In a micro servo's gearbox this wheel takes the motor's drive and passes it to the pinion that it sits on. Heights are from the gearbox floor.

- Driving pinion: 7 teeth, module 0.3, 20 degrees, profile shift 0.6, tip diameter 2.94 mm, at 5.4 mm centres, from below the floor up to 1.4 mm.
- The wheel should turn at about 7,230 rpm when that pinion runs at 31,000.
- It sits on a pinion of 7 teeth (module 0.3, shift 0.6) that are turned down to 2.32 mm across, up to a shoulder at 0.65 mm.
- Torque 7.5 mN·m at stall, both ways.
- On the other side, 5.6 mm from its axis, stands a fixed neck 2.0 mm across.
- The next wheel turns above it from 0.85 mm.
- Greased; 50,000 a year.

The neck beside it sets the diameter. The ratio needs 30 teeth, and at module 0.3 a standard wheel has a tip radius of 4.8 mm, but only 4.6 mm is free. A profile shift of −1.05 brings the tip diameter down to 8.97 mm, and the blank is turned 0.06 mm smaller, to 8.91 mm. It clears the neck by 0.14 mm and suits the 5.4 mm centres.

The hole is splined to fit the turned-down teeth. Its grooves are 2.30 mm across, 0.02 mm tight on the lands, and seven keys reach 0.15 mm into the gaps. At stall each key carries about 1 N on 0.075 mm², or 13 MPa, so the torque doesn't rely on the press.

The face is 0.5 mm. Pushed up to the shoulder, it leaves 0.15 mm under the wheel and 0.2 mm below the next one.

Brass is enough for these light, fast teeth. The blank is turned from bar, the spline is broached, and the rim is hobbed.

The part in CadQuery (millimetres):

```python
"""First wheel. Its underside is at z = 0, which is 0.15 mm above the gearbox floor."""

from math import acos, cos, pi, radians, sin, tan
import cadquery as cq


class Teeth:
    def __init__(self, count, shift, tip_d):
        self.count, self.shift, self.tip_d = count, shift, tip_d


MODULE, PRESSURE_ANGLE = 0.3, 20
PINION_1 = Teeth(7, 0.6, 2.94)
WHEEL_1 = Teeth(30, -1.05, 8.91)
BACKLASH = 0.01  # off each gear's teeth
FACE_1 = 0.5
SMALL_BORE = 2.3
KEY_DEPTH = 0.15


def root_d(teeth):
    return MODULE * (teeth.count - 2.5 + 2 * teeth.shift)


def half_tooth(teeth, r, thinning=BACKLASH):
    """Half the angle that a tooth takes up at this radius."""
    angle, pitch_r = radians(PRESSURE_ANGLE), MODULE * teeth.count / 2
    thickness, slope = MODULE * (pi / 2 + 2 * teeth.shift * tan(angle)) - thinning, acos(min(pitch_r * cos(angle) / r, 1))
    return thickness / (2 * pitch_r) + tan(angle) - angle - tan(slope) + slope


def polar(r, at):
    return r * cos(at), r * sin(at)


def toothed_outline(teeth):
    """Involute teeth, the first on +x."""
    base_r, root_r, tip_r = MODULE * teeth.count / 2 * cos(radians(PRESSURE_ANGLE)), root_d(teeth) / 2, teeth.tip_d / 2
    middle_r, step = (base_r + tip_r) / 2, 2 * pi / teeth.count

    def flank(r, tooth, side):
        return polar(r, tooth * step + side * half_tooth(teeth, r))

    outline = cq.Workplane("XY").moveTo(*flank(root_r, 0, -1))
    for k in range(teeth.count):
        outline = (
            outline.lineTo(*flank(base_r, k, -1))
            .threePointArc(flank(middle_r, k, -1), flank(tip_r, k, -1))
            .threePointArc(polar(tip_r, k * step), flank(tip_r, k, 1))
            .threePointArc(flank(middle_r, k, 1), flank(base_r, k, 1))
            .lineTo(*flank(root_r, k, 1))
            .threePointArc(polar(root_r, (k + 0.5) * step), flank(root_r, (k + 1) % teeth.count, -1))
        )
    return outline.close()


def wheel(teeth, face, bore):
    return toothed_outline(teeth).moveTo(0, 0).circle(bore / 2).extrude(face)


def splined_bore(teeth, bore, steps=2):
    """Points along each groove of the hole that takes a pinion's seat: round and tight on the lands, with a key in each gap."""
    land_r, step = bore / 2, 2 * pi / teeth.count
    key_r = land_r - KEY_DEPTH
    at_key, at_land = (half_tooth(teeth, r, -BACKLASH) for r in (key_r, land_r))
    groove = ((key_r, -at_key), *((land_r, at_land * (2 * k / steps - 1)) for k in range(steps + 1)), (key_r, at_key))
    return [[polar(r, k * step + a) for r, a in groove] for k in range(teeth.count)]


grooves = splined_bore(PINION_1, SMALL_BORE)
splines = cq.Workplane("XY").moveTo(*grooves[0][1])
for groove, following in zip(grooves, grooves[1:] + grooves[:1]):
    splines = (
        splines.threePointArc(groove[2], groove[3])
        .lineTo(*groove[4])
        .lineTo(*following[0])
        .lineTo(*following[1])
    )
splines = splines.close().extrude(FACE_1)

result = wheel(WHEEL_1, FACE_1, SMALL_BORE - 2 * KEY_DEPTH).cut(splines)
```
